Actuators, a gas spring and tension springs on a sweeping machine hook onto fixed pins, each of which stands out from one side of a steel plate 6 or 8 mm thick with a 12.2 mm hole, except that the gas spring's plate has a 12 mm hole. The widest thing that goes on is an actuator's eye, 18 mm wide with a 10.1 mm bore, which turns through a part circle, loads the pin with 2,000 N and can reach 3,000 N when it stalls, and must come off for service. Each machine has seven, so 2,100 are needed a year, and they work in dust and damp.

The eye's bore sets the journal at 9.97 mm, and its width sets the length: 18 mm plus 0.5 mm of play on each side. A standard 10 mm circlip in a 9.6 mm groove keeps the eye on and comes off with pliers.

The root is 12 mm thick and 11 mm long. Its thickness is held to h9, 11.957 to 12 mm, so that it also enters the 12 mm hole. It passes through even the 8 mm plate and stands 3 mm proud, so it can be welded at the back, away from the journal. The step from 12 to 10 mm lies at the plate's face, except in two of the 6 mm plates, which hold only a tension spring: there the root ends flush at the back and stands 5 mm out in front, and is welded round that side, short of the journal.

The load acts 9.5 mm from the plate. At 2,000 N the journal sees 19 N m over 97 mm³, or 195 MPa; a stall brings 293 MPa. S235 would yield there, so the pin is S355, which also welds well.

It is turned from bar in one setting. The journal is masked when the weldment is coated, because paint would fill the 0.13 mm of clearance. That leaves bare steel, so the journal is greased before the eye goes on, and again at each service, or rust would seize the eye.

CAD program (FreeCAD, mm):

```python
"""Plain pin."""

import FreeCAD as App
import Part
from FreeCAD import Vector

PLATE = 8
EYE_W, EYE_PLAY, PIN_COLLARS = 18, 0.5, {"Plain pin": 0, "Short pin": 10.5, "Hopper pin": 18.5, "Long pin": 45.5}  # the actuators' eyes sit on welded pins


def turned(*corners):
    """A solid of revolution about z through corners (diameter, z), or (diameter, z, chamfer)."""
    section = [Vector(c[0] / 2, 0, c[1]) for c in corners]
    points = []
    for i, c in enumerate(corners):
        p = section[i]
        if len(c) > 2:
            size = c[2]
            for q in (section[i - 1], section[(i + 1) % len(section)]):
                points.append(p + (q - p).normalize() * size)
        else:
            points.append(p)
    face = Part.Face(Part.makePolygon(points + [points[0]]))
    return face.revolve(Vector(0, 0, 0), Vector(0, 0, 1), 360)


CLIPS = {30: (28.6, 1.5), 20: (19, 1.2), 10: (9.6, 1)}  # DIN 471: groove diameter and ring thickness
name = "Plain pin"

collar, (groove, clip), journal = PIN_COLLARS[name], CLIPS[10], 9.97
end = collar + EYE_W + 2 * EYE_PLAY
root = [(0, -6), (12, -6, 0.5), (12, 0), (20, 0), (20, collar, 0.5)] if collar else [(0, -PLATE - 3), (12, -PLATE - 3), (12, 0)]

result = turned(*root, (journal, collar), (journal, end), (groove, end), (groove, end + clip + 0.1), (journal, end + clip + 0.1), (journal, end + 3.5, 0.8), (0, end + 3.5))
Part.show(result)
```
